Inside a robot's elbow a narrow toothed belt turns the hollow input of a reducer. The pulley has a shoulder on its inner side only, and the belt could walk off the open end. This part keeps it on.

- Pulley: teeth 37.4 mm across, 8 mm wide. The belt is 6 mm wide, and its back runs at 39.8 mm diameter.
- Six M3 screws on a 27.5 mm circle pass through the pulley into the reducer and can hold this part too. Their heads are 3 mm high.
- A tube of 18.6 mm diameter passes through the middle and must not be touched.
- The next piece stands 6 mm beyond the pulley's end face.
- Speed: up to 4400 rpm, both ways.
- Closed, dry space; 300 a year.

A flat ring on the pulley's end does the job, held by the screws that are there already. Its outside is 42 mm, so it stands 1.1 mm above the belt's back all round and the belt can't climb over it. The load is only the belt's light sideways drift.

One millimetre of S235 sheet is stiff enough, as the ring reaches only 2.3 mm past the teeth. With 3 mm screw heads on top it takes 4 mm of the 6 mm available, and 2 mm stays free for running.

The 21 mm bore clears the tube by 1.2 mm on every side. Six 3.4 mm holes take the M3 screws.

The ring is laser cut. Tumbling matters here, because a burr on the rim would cut into the belt's edge. Zinc keeps rust dust off the teeth.

The model, in FreeCAD:

```python
"""Belt guide."""

import math
import FreeCAD as App
import Part
from FreeCAD import Vector


def polar(radius, angle):
    return radius * math.cos(math.radians(angle)), radius * math.sin(math.radians(angle))


def ring(circle, z=0):
    """The points of a bolt circle (diameter, count, thread); they straddle the x axis."""
    return [Vector(*polar(circle[0] / 2, 360 * (k + 0.5) / circle[1]), z) for k in range(circle[1])]


ROLL_INPUT = (34, 31.5, 21)  # input end: d, reach behind the flange, bore
ROLL_INPUT_BOLTS = (27.5, 6, 3)
CLEAR = {3: 3.4, 4: 4.5, 5: 5.5, 6: 6.6, 8: 9, 10: 11}
ROLL_PULLEY_HUB = (42, 5)

RETAINER_THICK = 1

guide = Part.makeCylinder(ROLL_PULLEY_HUB[0] / 2, RETAINER_THICK)
bore = Part.makeCylinder(ROLL_INPUT[2] / 2, RETAINER_THICK)
holes = [Part.makeCylinder(CLEAR[3] / 2, RETAINER_THICK, p) for p in ring(ROLL_INPUT_BOLTS)]
guide = guide.cut([bore] + holes)

result = guide
Part.show(result)
```
